Keep plates hook under the outer edges of a machine's four hardened ways and stop the column and the slide from lifting; this strip is the surface on each plate that slides along the way's underside, at up to 4 m/min and in slow feeds, under an estimated pull of 30 kN. The plate has a step 880 long and 3 deep that reaches 38 in under the way from its outer edge, and the play above the strip is to be 0.04. Oil comes up through a 4 mm hole at the middle of the step, 19 in from the way's edge, and must also get past that edge to the side guide; 32 strips are needed a year.

In slow feeds a guide must not stick and then jump. PTFE liner has nearly the same friction at rest as in motion, so it is the sliding face here. The strip is routed from 3 mm sheet, groove and outline together, which needs no die for 32 a year.

It covers the plate's whole reach of 38 and is 870 long. The oil groove takes about 3,900 mm² of that face, so the pull gives 30,000 / (38 × 870 − 3,900) = 1.0 MPa on average.

One groove, 4.8 wide and 1.5 deep, spreads the oil from the feed hole. It runs 390 each way along the middle, and so stops about 43 short of the ends, where the oil would otherwise run straight out. At both ends it turns to the way's outer edge and hands the oil on to the side guide. Half the thickness remains under the groove.

The model, in FreeCAD:

```python
"""Keep liner."""

import math

import FreeCAD as App
import Part
from FreeCAD import Vector

LINER_T = 3
OIL_GROOVE = (9.525, 1.5)
OIL_FEED = 390
KEEP_L = 880
KEEP_HOOK = 38
KEEP_GROOVE = 4.763


def keep_grooves():
    """One groove along a keep liner. Its ends turn out to the way's edge, where the oil goes on to the side liner."""
    x, r = -KEEP_HOOK / 2, KEEP_GROOVE / 2
    z = LINER_T - OIL_GROOVE[1]
    q = r * math.sqrt(0.5)

    # The ends run past the edge of the liner, the outer corners are round
    top = [Vector(r, OIL_FEED + r, z), Vector(x, OIL_FEED + r, z)]
    side = [Vector(x - r, OIL_FEED, z), Vector(x - r, -OIL_FEED, z)]
    rest = [
        Vector(x, -OIL_FEED - r, z),
        Vector(r, -OIL_FEED - r, z),
        Vector(r, -OIL_FEED + r, z),
        Vector(x + r, -OIL_FEED + r, z),
        Vector(x + r, OIL_FEED - r, z),
        Vector(r, OIL_FEED - r, z),
        top[0],
    ]
    edges = [
        Part.makeLine(top[0], top[1]),
        Part.Arc(top[1], Vector(x - q, OIL_FEED + q, z), side[0]).toShape(),
        Part.makeLine(side[0], side[1]),
        Part.Arc(side[1], Vector(x - q, -OIL_FEED - q, z), rest[0]).toShape(),
    ]
    edges += [Part.makeLine(a, b) for a, b in zip(rest, rest[1:])]
    return Part.Face(Part.Wire(edges)).extrude(Vector(0, 0, OIL_GROOVE[1]))


liner = Part.makeBox(KEEP_HOOK, KEEP_L - 10, LINER_T, Vector(-KEEP_HOOK, 5 - KEEP_L / 2, 0))
liner = liner.cut(keep_grooves())
liner = liner.cut(Part.makeCylinder(4 / 2, LINER_T, Vector(-KEEP_HOOK / 2, 0, 0)))

result = liner
Part.show(result)
```
